Each of two lift rams on a truck's mast stands on a level plate that juts 85 mm from an upright plate 160 high, and two of these parts support that shelf from below. The ram is 90 mm across, its axis 27 from the upright's face, and it pushes down with up to 62 kN; an M16 bolt with a 24 mm hexagon comes up through the shelf on that axis and must stay in reach of a socket. The supports stand 40 either side of the axis, where the shelf's rounded corners leave 78 of depth; all these plates are weldable steel, the hall is dry, and 80 are needed a year.

Each gusset takes half the ram's push, 31 kN, at 27 mm from the upright. That is 0.84 kNm at its root. I make it a tapered plate, laser-cut from 15 mm S355 and welded along its top and its back.

The root is 140 deep, which gives about 17 MPa in bending and 15 in shear. The depth also leaves 20 of the upright free below, for the end of the weld.

The top edge is 70 long. It reaches almost to the ram's outer edge at 72 and stays under the shelf's rounded corner. The front drops 20 before it tapers, so the tip isn't a knife edge under the weld.

Between the two 15 mm plates 65 mm stay open, enough for a socket on the bolt.

The part in FreeCAD (millimetres):

```python
"""Seat gusset."""

import FreeCAD as App
import Part
from FreeCAD import Vector

SIDE_T = 15

t = SIDE_T
corners = [(0, 0), (70, 0), (70, -20), (15, -140), (0, -140)]

points = [Vector(x, y, 0) for x, y in corners]
outline = Part.Face(Part.makePolygon(points + points[:1]))
piece = outline.extrude(Vector(0, 0, t))

result = piece
Part.show(result)
```
